Four of these hold a plastic-cased switch to a flat cabinet plate, each with one M5 screw. Heights are from the plate; y is the distance outwards from the switch's middle.

- Each foot holds a plastic leg of the case, which lies between heights 1.55 and 10.45. The leg's inner end is at y = 32.55, with its corners rounded to 2.55 mm.
- Round the leg there is a channel, up to height 12.2 and inwards to y = 30.8. Above the leg it is free out to y = 38.8. The space is 12.5 mm wide, and the foot can be slid in from the side before the case is closed.
- Near the plate the case ends at y = 51. The screw's head, up to 10 mm across, must sit beyond it. In front of the screw, a terminal covers about half the head from height 33.5, and the case reaches y = 58 from height 60.
- A pull of 150 N on the cabinet door can reach the switch: 37.5 N forward on each foot.
- We need 80,000 a year.

The foot must fit under and round a leg with little room, so thin steel suits it better than a plastic lug. I stamp it from 1.5 mm S355 in a progressive die and zinc plate it against rust.

It is a hook. The base lies on the plate, a web rises at the leg's inner end, and a toe returns over the leg to y = 38.5. The inside height is 9 mm for a leg of 8.9 mm. The bends have an inside radius of 2.25 mm, smaller than the leg's rounding, so the leg doesn't ride on them.

The outer end is a fork with a slot of 5.3 mm for the M5 screw. It is open from y = 52.7 to the tip at 61.5, which leaves some freedom in the plate's hole spacing. The screw can't be driven from straight ahead, but a socket screw can be turned with a ball-ended key, tilted by about 10 degrees past the terminal and the case.

At the root of the fork the pull gives 37.5 N x 20.2 mm / (12 x 1.5^2 / 6 mm3) = 168 MPa, about half the yield strength. With the screw further out, the narrower prongs are stressed more.

The model, in FreeCAD:

```python
"""Foot."""

import math

import FreeCAD as App
import Part
from FreeCAD import Vector

AXIS = 30.5                     # height of the switch's rotor axis from the plate; NOTCH_X is measured from it
NOTCH_X, NOTCH_Y = -20, 32.5
FOOT_T, FOOT_R, FOOT_W, FOOT_TIP, FOOT_SLOT, FOOT_ROOT, FOOT_TOE = 1.5, 2.25, 12, 61.5, 5.3, 52.7, 38.5


def flipped(points):
    """A half outline, closed by its mirror image in the X axis."""
    return [*points, *((x, -y, *r) for x, y, *r in reversed(points))]


def outline(points):
    """A face in XY through square corners (x, y) or (x, y, radius)."""
    corners = [Vector(p[0], p[1], 0) for p in points]
    bends = []
    for i, corner in enumerate(corners):
        r = points[i][2] if len(points[i]) == 3 else 0
        u = (corners[i - 1] - corner).normalize()
        v = (corners[(i + 1) % len(corners)] - corner).normalize()
        bends.append((corner + u * r, corner + (u + v) * (r * (1 - math.sqrt(0.5))), corner + v * r))
    edges = []
    for i, (start, middle, end) in enumerate(bends):
        edges.append(Part.LineSegment(bends[i - 1][2], start).toShape())
        if len(points[i]) == 3:
            edges.append(Part.Arc(start, middle, end).toShape())
    return Part.Face(Part.Wire(edges))


FOOT_GAP = AXIS + NOTCH_X - FOOT_T
FORK = [(FOOT_TIP, FOOT_W / 2, 1.6), (FOOT_TIP, FOOT_SLOT / 2, 1.6), (FOOT_ROOT, FOOT_SLOT / 2, 2.6)]


def make_foot():
    """Hook for a leg of the case, with a fork for an M5 screw. X is the brief's y, and Z the height from the plate."""
    top = FOOT_GAP + FOOT_T
    side = outline([(FOOT_TIP, 0), (FOOT_TIP, FOOT_T), (NOTCH_Y, FOOT_T, FOOT_R), (NOTCH_Y, top, FOOT_R), (FOOT_TOE, top), (FOOT_TOE, top + FOOT_T),
                    (NOTCH_Y - FOOT_T, top + FOOT_T, FOOT_R + FOOT_T), (NOTCH_Y - FOOT_T, 0, FOOT_R + FOOT_T)])
    side.rotate(Vector(0, 0, 0), Vector(1, 0, 0), 90)
    side.translate(Vector(0, -FOOT_W / 2, 0))
    foot = side.extrude(Vector(0, FOOT_W, 0))
    fork = outline(flipped([(0, FOOT_W / 2), *FORK])).extrude(Vector(0, 0, 20))
    return foot.common(fork)


result = make_foot()
Part.show(result)
```
